- Closes the underside and flanks of a drone's frame against splashes. Air must enter below and leave along the arms.
- Datum: frame centre, bottom plate's underside. Six arms from 0°; bays halfway between.
- Bottom plate: reaches 162 mm at the arms, over a width of 53, and up to 185 elsewhere. Top plate: underside 35 up, twelve-sided, 386 across flats.
- Twelve 6 mm post feet, ending 7.1 down, under nuts 3 high: 56 out on the arms, 176 in the bays.
- Arms: 30 mm collars, axis 18 up. They slide out with 42 mm blocks at 154, whose screws, 18 to each side, are driven from below.
- Crossing the floor: leg brackets 27 wide, 88 to 144 out at 0° and 180°; hangers 28 wide at (±77.5, ±118); 9.5 mm aerials at 30°, 150° and 210°, 169 out and 26 clockwise; sockets at (37, ±158) and a light at (-37, 158), within 44 x 19.
- Six 4 W controllers, 26 wide, 114 out in the bays. They lie on the bottom plate, which has an air window along each side of them, 88 to 142 out.
- 150 yearly.

At 150 a year a wide, shallow tub suits vacuum forming: one simple tool, with all openings routed afterwards. ABS forms and paints well, and 0.9 mm is enough because the cover carries only itself.

- The tub is 40 mm deep with 3° of draft. Its rim is 384 mm across flats and stops 0.5 mm under the top plate, which overhangs it.
- Six notches, 44 mm wide and 25 mm deep, clear the arms. A 60 mm gate in each lets the 42 mm block slide out and the warm air leave.
- The floor hangs on the post feet in rubber grommets, in twelve 8 mm holes. Washers seat on the metal feet, so the screws squeeze rubber by a set amount and never the ABS.
- Three 50 x 10 mm slots in each bay feed air to the controllers.
- Holes of 9 mm pass a driver to the arm screws; larger windows clear legs, hangers and sockets.

The part in build123d (millimetres):

```python
"""Lower cover. z = 0 is the underside of its floor, 5.5 mm below the bottom plate's underside."""

import functools
import math
from build123d import *

TRIM = 2  # the room inside is drawn this far past the rim, so that it cuts clean through
BAY_TURN = 30  # from an arm to the bay beside it
BODY_APOTHEM, BODY_CORNER_R = 192, 8
SPACER_R, PILLAR_R = 56, 176  # in line with each arm and in each bay
COVER_H = 40
COVER_WALL, COVER_DRAFT = 0.9, 3
NOTCH_R, NOTCH_W, NOTCH_CORNER_R, COVER_EDGE_R = 167, 44, 5, 3
ARM_GATE, ARM_GATE_Z = (16, 60), 4.5  # opening that each arm's 42 mm block passes, and the warm air
DRIVER_HOLE = 9  # under the screws of the arms' blocks
VENT, VENT_R, VENT_PITCH = (50, 10), 120, 20  # air inlets under each speed controller and under the windows beside it
LEG_WINDOW, LEG_WINDOW_X = (62, 36), 114
HANGER_WINDOW = (36, 28)
COVER_HOLE = 8
SOCKET_R = 154
ROOT_SCREW_Y = 18
RAIL_X = 77.5
HANGER_Y = 118
HANGER_FOOT = 18
MAIN_X = 37
PORT_Y = 158
MAIN_SHELL, MAIN_SCREW_X, AUX_SHELL, AUX_SCREW_X = (28, 14), 18, (15, 6), 12  # battery socket, and XT30 (2+2) for the payload
LIGHT_D = 10
AERIAL_TURNS, AERIAL_AT = (30, 210, 150), (169, -26)  # bays of the two control aerials and the telemetry aerial, under the body
AERIAL_HOLE = 13


def facets(apothems):
    """Corners of the twelve-sided outline; facet 0 looks along +x."""
    turn = [math.radians(30 * k) for k in range(13)]
    return [(2 * (p * math.sin(b) - q * math.sin(a)), 2 * (q * math.cos(a) - p * math.cos(b)))
            for a, b, p, q in zip(turn, turn[1:], apothems, apothems[1:] + apothems[:1])]


def hanger_places():
    return [Pos(x, side * HANGER_Y) * Rot(0, 0, 90 - 90 * side) for side in (1, -1) for x in (RAIL_X, -RAIL_X)]


BATTERY_PORT, PAYLOAD_PORT, LIGHT_PORT = (MAIN_X, PORT_Y), (MAIN_X, -PORT_Y), (-MAIN_X, PORT_Y)
AERIALS = [Rot(0, 0, angle) * Pos(*AERIAL_AT) for angle in AERIAL_TURNS]


@functools.cache
def cover_body(wall=0, above=0):
    """The lower cover as a solid, or with wall the room inside it, which reaches above the rim."""
    inset = wall - above * math.tan(math.radians(COVER_DRAFT))
    with BuildPart() as tub:
        with BuildSketch(-Plane.XY.offset(COVER_H + above)) as rim:
            Polygon(*facets([BODY_APOTHEM - inset] * 12), align=None)
            with PolarLocations(NOTCH_R - inset, 6):
                Rectangle(NOTCH_W, NOTCH_W + 2 * inset, align=(Align.MIN, Align.CENTER), mode=Mode.SUBTRACT)
            fillet(rim.vertices().sort_by(lambda v: math.hypot(v.X, v.Y))[12:], BODY_CORNER_R - inset)
            fillet(rim.vertices().sort_by(lambda v: math.hypot(v.X, v.Y))[:12], NOTCH_CORNER_R + inset)
        extrude(amount=COVER_H + above - wall, taper=COVER_DRAFT)
        fillet(tub.faces().sort_by(Axis.Z)[0].edges(), COVER_EDGE_R - wall)
    return tub.part


def cover_openings():
    """All that is routed or drilled through the cover's floor"""
    with BuildSketch() as openings:
        with PolarLocations(SPACER_R, 6):
            Circle(COVER_HOLE / 2)
        with PolarLocations(PILLAR_R, 6, BAY_TURN):
            Circle(COVER_HOLE / 2)
        with Locations(*AERIALS):
            Circle(AERIAL_HOLE / 2)
        with PolarLocations(VENT_R, 6, BAY_TURN):
            with GridLocations(0, VENT_PITCH, 1, 3):
                SlotOverall(*VENT)
        with PolarLocations(SOCKET_R, 6):
            with GridLocations(0, 2 * ROOT_SCREW_Y, 1, 2):
                Circle(DRIVER_HOLE / 2)
        with PolarLocations(LEG_WINDOW_X, 2):
            RectangleRounded(*LEG_WINDOW, 5)
        with Locations(*[place * Pos(0, -HANGER_FOOT / 2 + 2) for place in hanger_places()]):
            RectangleRounded(*HANGER_WINDOW, 5)
        for at, screw_x, width in ((BATTERY_PORT, MAIN_SCREW_X, MAIN_SHELL[1]), (PAYLOAD_PORT, AUX_SCREW_X, AUX_SHELL[1]), (LIGHT_PORT, AUX_SCREW_X, LIGHT_D)):
            with Locations(at):  # each with its two screws
                RectangleRounded(2 * screw_x + 8, width + 5, 5)
    return openings.sketch


def arm_gate():
    with BuildSketch() as gate:
        with Locations((NOTCH_R + COVER_WALL, 0)):
            RectangleRounded(*ARM_GATE, NOTCH_CORNER_R)
    return gate.sketch


with BuildPart() as cover:
    add(cover_body())
    add(cover_body(COVER_WALL, TRIM), mode=Mode.SUBTRACT)
    with BuildSketch(Plane.XY.offset(ARM_GATE_Z)):
        with PolarLocations(0, 6):
            add(arm_gate())
    extrude(amount=COVER_H, mode=Mode.SUBTRACT)
    extrude(cover_openings(), amount=2 * COVER_WALL, both=True, mode=Mode.SUBTRACT)

result = cover.part
```
